This part ties the wearer's own safety shoe to the post that carries the hoist's load beside it. Datum: floor, shoe's mid-plane, and the middle of its arch; x points to the heel.

- The shoe is up to 100 mm wide at the ball of the foot, and 93 mm where this part holds it. Its arch leaves 8.3 mm of height over 66 mm of length, and a 5 mm rubber tread goes underneath.
- The post's flat face stands 51.3 mm from the mid-plane, on the left of one foot and the right of the other. It has two M5 screw holes at x ±16, 22 mm up.
- An instep strap, 40 mm wide, leaves each side 40° forward of vertical, on a line through x -12, 27 mm up.
- A heel strap, 20 mm wide, runs straight back 43 mm up.

The instep strap may pull 880 N on each side. Wet floors, grit. Make 100 a year.

Only 8.3 mm is free under the arch and the tread takes 5, so the base must be thin sheet. I fold a U from 3 mm 25CrMo4, 96.6 mm wide inside for the shoe's 93. The base spans 5.3 to 8.3 mm above the floor, which leaves the tread 0.3 mm clear of flat ground. It is 64 mm long, to fit the arch.

Each strap loops round a bar that a slot leaves in the side wall. The instep's bar is 8 mm deep and 42 mm long: 880 × 42 / 8 over 31.2 mm³, with its edges rounded, gives 148 MPa. Common aluminium sheet could carry that, but not what the base sees. The ears lean 40° forward, so the strap pulls square on its bar. The heel's bar is 5 mm deep behind a 22 mm slot.

The base sets the steel and its thickness. The post holds one side only, so when the shoe lifts off the base, the far side's upward pull, 880 × cos 40° = 674 N, bends the base on a 100 mm arm. In 2.28 mm S355, 67,600 N mm over 64 × 2.28² / 6 = 55.4 mm³ would be 1220 MPa, and S355 yields at 355. So the U is 3 mm 25CrMo4, bent soft, then hardened and tempered to yield at 1200 MPa. On an arm of 99.6 mm it sees 67,100 / 96 = 700 MPa in the base and 67,100 / 81 = 830 MPa across the post holes. The pull's forward part, 880 × sin 40° = 566 N, also twists the wall there: 56,300 N mm over 54 × 3² / 3 = 162 mm³ is 348 MPa of shear, which makes √(830² + 3 × 348²) = 1030 MPa in all.

The post holes are tapped M5 before hardening, as press-in nuts don't bite into steel so hard. The post's M5 × 25 screws pass 20 mm of post and 3 mm of wall, so they would stand 2 mm out, and the shoe has 1.8 mm of room on each side. I ask the post's designer for a 1 mm washer under each head, which leaves 0.8 mm.

Both sides have the two post holes, so one piece fits either foot. Their threads are plugged for the coating. The cut edges are rounded by 0.5 mm before coating, above all on the bars: powder draws thin on a sharp edge, and the webbing would chafe through on it. Powder coating then covers them.

CAD program (FreeCAD, mm):

```python
"""Stirrup. Passes under the arch of the wearer's own shoe. Each strap is sewn round a bar; the instep strap's sees 148 MPa at 880 N, and the wall at the post holes 1030."""

import math
import FreeCAD as App
import Part
from FreeCAD import Vector

X, Y, Z = Vector(1, 0, 0), Vector(0, 1, 0), Vector(0, 0, 1)
SIDE = App.Placement(Vector(0, 0, 0), App.Rotation(X, 90))  # sketches in (x, z)
FRONT = App.Placement(Vector(0, 0, 0), App.Rotation(Vector(1, 1, 1), 120))  # sketches in (y, z)
BOTH = (-1, 1)
POST_SCREW = (16, 22)
POST_SCREW_D = 5
# 25CrMo4, bent and tapped soft, then hardened and tempered to yield at 1200 MPa
STIRRUP_W, STIRRUP_HALF, STIRRUP_T, STIRRUP_Z, STIRRUP_TOP, STIRRUP_EAR_TOP = 64, 48.28, 3, 5.28, 58, 65
EDGE_R = 0.5  # on the cut edges, for the coating and the webbing
INSTEP_TILT = 40
INSTEP_AT = (-12, 0, 27)
INSTEP_W = 40
STRAP_SLOT_W = 5
INSTEP_BAR, HEEL_BAR, INSTEP_EAR_W = (22.5, 30.5), (3, 8), 52  # each bar's two edges, along its strap
HEEL_AT = (24, 0, 43)
HEEL_W = 20


def outline(corners):
    """A sketch through corners (u, v), or (u, v, radius) where they are rounded."""
    points = [Vector(c[0], c[1], 0) for c in corners]
    radii = [c[2] if len(c) > 2 else 0 for c in corners]
    turns = []
    for i, (b, r) in enumerate(zip(points, radii)):
        u = (points[i - 1] - b).normalize()
        v = (points[(i + 1) % len(points)] - b).normalize()
        half = u.getAngle(v) / 2
        back = r / math.tan(half)
        middle = b + (u + v).normalize() * (r / math.sin(half) - r)
        turns.append((b + u * back, middle, b + v * back))
    edges = []
    for i, (start, middle, end) in enumerate(turns):
        edges.append(Part.LineSegment(turns[i - 1][2], start).toShape())
        if radii[i]:
            edges.append(Part.Arc(start, middle, end).toShape())
    return Part.Face(Part.Wire(edges))


def oblong(u0, u1, v0, v1, r=0):
    return [(u0, v0, r), (u1, v0, r), (u1, v1, r), (u0, v1, r)]


def pad(plane, sketch, start, end):
    face = outline(sketch)
    face.translate(Z * start)
    return face.extrude(Z * (end - start)).transformed(plane.toMatrix())


def channel(half, base, tip, t, r):
    """A U of sheet by its outer sizes: base at v = base, legs to v = tip, inside radius r."""
    inner = half - t
    return [(-half, tip), (-half, base, r + t), (half, base, r + t), (half, tip),
            (inner, tip), (inner, base + t, r), (-inner, base + t, r), (-inner, tip)]


STIRRUP = channel(STIRRUP_HALF + STIRRUP_T, STIRRUP_Z, STIRRUP_EAR_TOP, STIRRUP_T, 3.5)
INSTEP = App.Placement(Vector(*INSTEP_AT), App.Rotation(Y, -INSTEP_TILT))
HEEL = App.Placement(Vector(*HEEL_AT), App.Rotation(Y, 90))

w, ear, top = STIRRUP_W / 2, INSTEP_EAR_W / 2, INSTEP_BAR[1]
low, front, rear = [INSTEP.multVec(Vector(x, 0, z)) for x, z in ((-ear, 10), (-ear, top), (ear, top))]
root = rear.x + (rear.z - STIRRUP_TOP) * math.tan(math.radians(INSTEP_TILT))

part = pad(FRONT, STIRRUP, -60, 60)
part = part.common(pad(SIDE, [(-w, 0), (w, 0), (w, STIRRUP_TOP, 5), (root, STIRRUP_TOP, 4), (rear.x, rear.z, 8), (front.x, front.z, 8), (low.x, low.z, 4), (-w, low.z, 2)], -60, 60))
for strap, webbing, (edge, _) in ((INSTEP, INSTEP_W, INSTEP_BAR), (HEEL, HEEL_W, HEEL_BAR)):
    part = part.cut(pad(strap * SIDE, oblong(-webbing / 2 - 1, webbing / 2 + 1, edge - STRAP_SLOT_W, edge, 1), -60, 60))
part = part.removeSplitter()
part = part.makeFillet(EDGE_R, [e for e in part.Edges if isinstance(e.Curve, Part.Circle)])  # runs on from each arc along the straight edges
for k in BOTH:
    part = part.cut(Part.makeCylinder(POST_SCREW_D / 2, 120, Vector(k * POST_SCREW[0], 60, POST_SCREW[1]), -Y))

result = part
Part.show(result)
```
